- Holds a sensing magnet on the end of a servo's steel output shaft, so that a chip below can read the angle.
- Datum: the shaft's lower end face, z 0, z up.
- Shaft: a central hole of 2.0 mm, 4.2 mm deep, with a 0.2 mm chamfer at its mouth.
- Magnet: disc 4 mm across, 2 mm thick, magnetised across its diameter. Its lower face belongs at z -2.8, which is 2.6 mm above the sensor's board.
- The shaft with this part on it must lift out through a bearing of 5 mm bore; below that is a 6 mm passage.
- No load but its own turning, up to 566° a second. It must not slip, or the steering's neutral shifts.
- 1,500 a year.

The holder must not draw the field away from the chip, so it is brass, which also turns easily from bar.

It is a cup with a stem. The cup is 4.8 mm across, so it passes the 5 mm bearing with 0.1 mm all round and the shaft can be changed by hand. Its pocket is 4.05 mm wide and 2 mm deep, which leaves a wall of about 0.37 mm and a thin gap for glue, with the magnet flush at the mouth.

The cup is 2.8 mm high. That puts the magnet at its level and leaves 0.8 mm of brass between it and the steel shaft.

The stem is 2.02 mm thick and goes 3 mm into the hole. A 0.3 mm chamfer starts it straight. Less that and the chamfer at the hole's mouth, it grips over 2.5 mm with 0.02 mm of interference, enough for a part with no outside load.

The part in FreeCAD (millimetres):

```python
"""Magnet stem. Here z 0 is the cup's mouth, 2.8 mm below the shaft's end face; z is up."""

import FreeCAD as App
import Part
from FreeCAD import Vector

CAP_H = 2
MIDDLE_H = 20.7
EDGE = 0.3
PRESS = 0.02  # interference of the stem in the shaft's hole, on the diameter
LOWER_BEARING_WIDTH = 4
WELL_DEEP = 1.9
SENSOR_LEDGE = 9.4
MAGNET_H = 2
MAGNET_POCKET_D = 4.05
MAGNET_OVER_BOARD = 2.6
CUP_D = 4.8
STEM_HOLE_D = 2
STEM_GRIP = 3
Z_MIDDLE = CAP_H
Z_TOP = Z_MIDDLE + MIDDLE_H
Z_DECK = Z_TOP - WELL_DEEP
Z_SHAFT = Z_DECK - LOWER_BEARING_WIDTH
Z_SENSOR = Z_MIDDLE + SENSOR_LEDGE
Z_MAGNET = Z_SENSOR + MAGNET_OVER_BOARD
CUP_H = Z_SHAFT - Z_MAGNET


def rim(part, z, diameter):
    """The circular edges of that diameter at height z."""
    return [e for e in part.Edges if isinstance(e.Curve, Part.Circle)
            and abs(e.Curve.Center.z - z) < 1e-4 and abs(2 * e.Curve.Radius - diameter) < 1e-4]


stem = Part.makeCylinder(CUP_D / 2, CUP_H)
stem = stem.fuse(Part.makeCylinder((STEM_HOLE_D + PRESS) / 2, CUP_H + STEM_GRIP))
stem = stem.cut(Part.makeCylinder(MAGNET_POCKET_D / 2, MAGNET_H)).removeSplitter()
stem = stem.makeChamfer(EDGE, rim(stem, CUP_H + STEM_GRIP, STEM_HOLE_D + PRESS))

result = stem
Part.show(result)
```
